Two 20 × 32 × 7 angular-contact bearings, set back to back, let a camera head turn round its fixed stainless spindle. Their inner rings must be clamped against a shoulder and the preload set by feel. From the front bearing's face, the spindle has an M20 × 0.5 thread for 3.5 mm, and there a gear begins. The inner ring is 23.8 mm in outside diameter. The outer ring starts at 23.9 mm and turns, together with a keeper ring, 28.5 mm inside, that is fitted afterwards in front of it. The housing round them turns too, and its rim, 44.3 mm inside, stands 2.7 mm forward of the bearing's face. A jam on the head can load the clamping piece with about 800 N along the axis. The place is dry and sealed, and one is needed for each of 200 crawlers a year.

There are 3.5 mm between bearing and gear, so a standard lock nut will not go in. I turn a 3 mm ring from C360 brass, which cuts a clean fine thread and runs smoothly on the steel spindle while the preload is felt for.

The nut must press on the inner ring alone, and the outer ring begins only 0.05 mm further out. So the last 0.5 mm is stepped down to 23.5 mm, and only that step touches the bearing. The rest is 27 mm across and clears the turning keeper by 0.75 mm all round.

Only 0.3 mm of the nut stands out of the housing's rim, so a flat spanner can't get at it. Two flats, 24 mm apart, take a tube spanner from the front before the keeper goes on: 40 mm across, bored only 21 mm to pass the spindle, with a slot 24 mm wide and 2.5 mm deep in its end. A 3 mm nut has six turns of the 0.5 mm thread. Under 800 N the thread shears at about 9 MPa, so thread locker is all it needs to stay put.

The part in CadQuery (millimetres):

```python
"""Bearing nut."""

import cadquery as cq

ROLL_BEARING = (20, 32, 7)
BEARING_NUT_T = 3

nut = (
    cq.Workplane("XY", origin=(0, 0, -BEARING_NUT_T))
    .circle(27 / 2)
    .extrude(BEARING_NUT_T - 0.5)
    # flats, 24 across
    .intersect(cq.Workplane("XY").box(24, 40, 4 * BEARING_NUT_T))
    .union(cq.Workplane("XY", origin=(0, 0, -0.5)).circle(23.5 / 2).extrude(0.5))
    .cut(
        cq.Workplane("XY", origin=(0, 0, -BEARING_NUT_T))
        .circle(ROLL_BEARING[0] / 2)
        .extrude(BEARING_NUT_T)
    )  # M20 x 0.5
)

result = nut
```
